This is the outer body of a robot's tool end. It carries a force-sensing disc and joins it to the last joint. Heights are from the tool face, negative toward the arm.

- Joint flange: spigot 65.9 mm diameter, 6.6 mm long, entering at −49.6. Eight radial M3 countersunk screws, 3.3 mm inside that end, from 22.5° on. A 3 mm radial dowel at 0°, 2.8 mm inside.
- A rubber band covers those screws and the joint's edge, on 73.4 mm diameter, 7.6 mm wide: 6.6 mm on the case, 1 mm on the joint flange.
- Sensing disc: 65.9 mm diameter, front face at −19.5, held from behind by four M4 screws on a 56 mm circle at 45°, reaching 6 mm past that face.
- Tool plate: 63 mm diameter from −13 to 0, with a 26 mm hub back to the disc. It may touch only its O-ring (61 mm bore, 1.5 mm cord, at −9.5).
- M8 × 1 socket at −30, 90°.
- 28 N m peak; IP54; 3,000 a year.

Nearly every interface is round and on one axis, so the case is turned from 6061-T6 tube in two chuckings. Threads and the socket's seat are milled and the radial holes drilled in a jig.

The outside is 75 mm, which leaves a 0.8 mm shoulder beside the band's seat. The bore is 66 mm right up to the disc's seat.

An inner flange from −19.5 to −13.5 carries the disc. Its 6 mm take the M4 screws' full reach, and it stays 0.5 mm behind the tool plate. Its 48 mm hole passes the hub freely. In front, a 63.4 mm bore leaves 0.2 mm round the plate and squeezes the O-ring from 1.5 to 1.2 mm.

At 28 N m each joint screw carries 28,000 / 33 / 8 = 106 N. The countersinks sit 0.1 mm farther from the end face than the threads, so tightening draws the joint shut. A slot 3.02 mm wide takes the dowel.

The socket gets a 12 mm wide flat at 36.2 mm from the axis, leaving 3.2 mm of thread.

The model, in CadQuery:

```python
"""Sensor case."""

import cadquery as cq

TOOL_LENGTH = 99.6  # wrist 2 to the tool face
LEAD_IN = 0.4
CLEAR = {2.5: 2.9, 3: 3.4, 4: 4.5, 6: 6.6, 8: 8.5}
SUNK_HEAD = {3: 5.5, 4: 8.4}  # ISO 14581


class Seam:
    """A spigot in a bore, with a ring of radial screws under a rubber band."""

    r = 37.5  # outside
    bore = 33  # radius, H7
    seat = 6.6  # length under the band
    screw = 3
    count = 8


SEAM_DRAW = 0.1  # the countersinks lie so much deeper than the threads, so the screws draw the faces together
SEAM_SLOT = (3.02, 4.8)  # for the radial dowel that clocks a seam: width, depth
BAND_SINK = 0.8
HEAD_SINK = 0.2
OUT = 50  # down to the output seam
FLANGE_LENGTH = TOOL_LENGTH - OUT
TOOL_R = 31.5
TOOL_PLATE = 13
TOOL_PROUD = 6.5
TOOL_GAP = 0.2  # round the tool plate, which only the flexure carries
FLEXURE_Z = -19.5
FLEXURE_RIM = 24
RIM_SCREW_R = 28
SOCKET_Z, SOCKET_SEAT, SOCKET_FLAT, SOCKET_THREAD = -30, 36.2, 12, (8, 1)

back, front, wall = -FLANGE_LENGTH, -TOOL_PROUD, -TOOL_PLATE - 0.5
seat_r = Seam.r - BAND_SINK
tool_bore = TOOL_R + TOOL_GAP

# half section, with the seam's band seat and lead-in at the back
case = (
    cq.Workplane("XZ")
    .polyline([
        (Seam.bore, back + LEAD_IN),
        (Seam.bore + LEAD_IN, back),
        (seat_r, back),
        (seat_r, back + Seam.seat),
        (Seam.r, back + Seam.seat),
        (Seam.r, front - 3),
        (Seam.r - 3, front),
        (tool_bore + LEAD_IN, front),
        (tool_bore, front - LEAD_IN),
        (tool_bore, wall),
        (FLEXURE_RIM, wall),
        (FLEXURE_RIM, FLEXURE_Z),
        (Seam.bore, FLEXURE_Z),
    ])
    .close()
    .revolve(360, (0, 0), (0, 1))
)

# countersunk holes of the seam
hole, mouth = CLEAR[Seam.screw] / 2, SUNK_HEAD[Seam.screw] / 2 + 2 * HEAD_SINK
screw_z = back + Seam.seat / 2 + SEAM_DRAW
head = seat_r + HEAD_SINK
tip = seat_r - (Seam.r - Seam.bore)
drill = (
    cq.Workplane("XZ", origin=(0, 0, screw_z))
    .polyline([(tip, 0), (tip, hole), (head + hole - mouth, hole), (head, mouth), (head, 0)])
    .close()
    .revolve(360, (0, 0), (1, 0))
)
for k in range(Seam.count):
    case = case.cut(drill.rotate((0, 0, 0), (0, 0, 1), (k + 0.5) * 360 / Seam.count))

# the dowel's slot
slot = cq.Workplane("XY", origin=(Seam.bore - 1, 0, back)).box(
    Seam.r - Seam.bore + 2, *SEAM_SLOT, centered=(False, True, False)
)
case = case.cut(slot)

# rim screws of the flexure
rim_screws = (
    cq.Workplane("XY", origin=(0, 0, wall))
    .polarArray(RIM_SCREW_R, 45, 360, 4)
    .circle(4 / 2)
    .extrude(FLEXURE_Z - wall)
)
case = case.cut(rim_screws)

# socket: its flat and its threaded hole
flat = cq.Workplane("XY", origin=(0, SOCKET_SEAT, SOCKET_Z)).box(
    Seam.r, Seam.r, SOCKET_FLAT, centered=(True, False, True)
)
socket = cq.Workplane("XZ", origin=(0, Seam.r, SOCKET_Z)).circle(SOCKET_THREAD[0] / 2).extrude(8)
case = case.cut(flat).cut(socket)

result = case
```
